The lid of this baking pan turns and also floats upward on two of these pins, one each side: 200,000 a year.

Datum: the mid-plane of a tower on the base, 12 mm thick, with an upright slot 6.3 mm wide in which the pin rises 22 mm. An ear of the lid stands on each side of the tower, 5.5 mm thick, with a 6.3 mm hole. The ears' outer faces are 12.1 mm from the datum.

The pin is pushed in from one side after the lid is in place, by hand, and must not work its way out. On the far side there is 8 mm of room beyond the ear, and a cover 8 mm above the axis. The open lid rests against the towers, 18.5 mm below the axis. If someone lifts the whole pan by it, or holds the base and pushes the lid's handle back with 50 N, 423 mm from the axis, one pin may take 600 N. Expect steam and oil.

Strength is enough. The push on the handle gives (50 × 423 / 18.5 + 50) / 2 = 597 N on each pin, say 600 N. Taken as a point load between ears 18.7 mm apart, that bends the pin by 2805 N·mm. A 6 mm pin has 21.2 mm³, so that is 132 MPa; even soft C10C yields only at about 180 MPa. The diameter follows from the 6.3 mm holes, with 0.3 mm of play for free turning and sliding.

A head 10 mm across and 2 mm thick stops the pin on one side. A size 5 E-clip stops it on the other and goes on by hand. The clip's groove starts 24.5 mm under the head; the ears span 24.2, so 0.3 mm of end play remains. The shank is 28 mm long, which ends within the room, and its tip is chamfered 0.5 mm to find the holes.

At this number, cold heading from C10C wire wastes no metal. The head forms in one blow, the groove is rolled, and zinc plating guards against steam.

The model, in CadQuery:

```python
"""Hinge pin. Its axis is z; the head's underside, which meets an ear's outer face, is at z = 0, and the shank points to -z."""

import cadquery as cq

PIN_D = 6
PIN_L = 28
PIN_HEAD = (10, 2)
GROOVE_D, GROOVE_W, GROOVE_Z = 5, 0.75, 24.5  # for E-clip DIN 6799 size 5

pin = (
    cq.Workplane("XY")
    .circle(PIN_HEAD[0] / 2)
    .extrude(PIN_HEAD[1])
    .faces("<Z")
    .workplane(origin=(0, 0, 0))
    .circle(PIN_D / 2)
    .extrude(PIN_L)
)
pin = pin.faces(">Z").edges().fillet(0.5)
pin = pin.faces("<Z").edges().chamfer(0.5)

groove = (
    cq.Workplane("XY", origin=(0, 0, -GROOVE_Z))
    .circle(PIN_D)
    .circle(GROOVE_D / 2)
    .extrude(-GROOVE_W)
)

result = pin.cut(groove)
```
